Between a robot's tool coupling and a gripper's jaw unit, a body has to house the jaws' motor and carry everything below it. Measured down from the coupling's 75 mm shoulder, a spigot 66.96 mm across and 10 mm long enters it, with four radial M3 threads at 6 mm; the gearmotor is 28 mm across and 56 mm long with a 14 mm pilot and three M3 threads on a 22 mm circle at its output end, and the jaw unit bolts on underneath with M3 screws at x = ±12, y = ±17.7. An M8 socket and an M10 lamp need places in the side, it should bear 5 kg hung about 175 mm below the shoulder at any angle, and one body is made a year.

Everything is round about one axis, so I turn the body from 6061-T6 bar, 81 mm long, and anodise it black.

The top is 75 mm across to match the shoulder, with a 67 mm bore for the spigot. The 4 mm wall there is set by the countersunk M3 heads, which lie 0.3 mm below the surface. Strength is no issue: 50 N x 175 mm on 15,000 mm³ gives about 0.6 MPa. Socket and lamp go into this wide part, 18 mm below the shoulder, where there is room behind them.

Below that the body tapers to 52 mm round a 32 mm bore, which clears the motor by 2 mm. The 10 mm wall is needed for the jaw unit's threads: they lie 21.4 mm from the axis and keep at least 3 mm of metal on either side.

The motor drops in from above onto a 5 mm floor, centred by a 14 mm hole. Its screws are countersunk from below, so the jaw unit seats flat.

The model, in FreeCAD:

```python
"""Gripper body. z points up, and z = 0 lies 6 mm above the coupling's shoulder, on which the body's top bears."""

import math
import FreeCAD as App
import Part
from FreeCAD import Vector

CLEAR = {2: 2.4, 3: 3.4, 4: 4.5, 5: 5.5, 6: 6.6, 8: 9, 10: 11}  # ISO 273, medium
PITCH = {2: 0.4, 3: 0.5, 4: 0.7, 5: 0.8, 6: 1, 8: 1.25, 10: 1.5}  # ISO 261, coarse
TAP_DRILL = {2: 1.6, 3: 2.5, 4: 3.3, 5: 4.2, 6: 5, 8: 6.8, 10: 8.5}
SUNK_HEAD = 2.24  # ISO 10642, times the thread
EDGE = 0.5  # lead-in on turned edges
GRIP_PORT_ANGLE = 120
GRIP_D, GRIP_WAIST, GRIP_TAPER, GRIP_END = 75, 52, (-32, -52), -87
COUPLING_T, GRIP_FLOOR, GRIP_PILOT = 6, 5, 14
GRIP_SOCKET = dict(r=33.5, step=GRIP_D / 2, screw=3, count=4, inset=6)
HEAD_SCREWS = [(x, y) for x in (-12, 12) for y in (-17.7, 17.7)]
GRIP_MOTOR_PCD = 22
LIGHT_Z = -24
Z = Vector(0, 0, 1)


def polar(radius, angle, z=0):
    return Vector(radius * math.cos(math.radians(angle)), radius * math.sin(math.radians(angle)), z)


def bore(point, inward, d, depth):
    """A hole that goes in from the point."""
    return Part.makeCylinder(d / 2, depth, point, inward)


def tap(point, inward, d, depth):
    """A blind thread, drilled three pitches deeper."""
    return [bore(point, inward, d, depth),
            bore(point, inward, TAP_DRILL[d], depth + 3 * PITCH[d])]


def sink(point, inward, d, depth):
    """A hole for a countersunk screw whose head lies at the point."""
    start = point - inward * 1.2
    head = SUNK_HEAD * d / 2 + 1.2
    return [bore(start, inward, CLEAR[d], depth + 1.2),
            Part.makeCone(head, 0, head, start, inward)]


def gripper_body_profile():
    """The half section (r, z), with its square outside corners chamfered."""
    r, (high, low), floor = GRIP_D / 2, GRIP_TAPER, GRIP_END + GRIP_FLOOR
    waist, socket, top = GRIP_WAIST / 2, GRIP_SOCKET["r"], -COUPLING_T
    return [(0, GRIP_END), (waist - EDGE, GRIP_END), (waist, GRIP_END + EDGE), (waist, low),
            (r, high), (r, top - EDGE), (r - EDGE, top), (socket + EDGE, top), (socket, top - EDGE),
            (socket, high + 1), (16, low - 4), (16, floor), (0, floor)]


points = [Vector(r, 0, z) for r, z in gripper_body_profile()]
body = Part.Face(Part.makePolygon(points + points[:1])).revolve(Vector(0, 0, 0), Z, 360)

holes = [bore(Vector(0, 0, GRIP_END), Z, GRIP_PILOT, GRIP_FLOOR)]

# Radial screws of the coupling's socket
for k in range(GRIP_SOCKET["count"]):
    angle = 360 * k / GRIP_SOCKET["count"]
    head = polar(GRIP_SOCKET["step"] - 0.3, angle, -COUPLING_T - GRIP_SOCKET["inset"])
    holes += sink(head, polar(-1, angle), GRIP_SOCKET["screw"], GRIP_SOCKET["step"] - GRIP_SOCKET["r"])

# Motor screws
for k in range(3):
    holes += sink(polar(GRIP_MOTOR_PCD / 2, 120 * k, GRIP_END + 0.1), Z, 3, GRIP_FLOOR)

for x, y in HEAD_SCREWS:
    holes += tap(Vector(x, y, GRIP_END), Z, 3, 9)

# Port and light, 6 deep, begun 1 mm outside the body
for angle, d in ((GRIP_PORT_ANGLE, 8), (0, 10)):
    holes.append(bore(polar(GRIP_D / 2 + 1, angle, LIGHT_Z), polar(-1, angle), d, 6 + 1))

result = body.cut(holes)
Part.show(result)
```
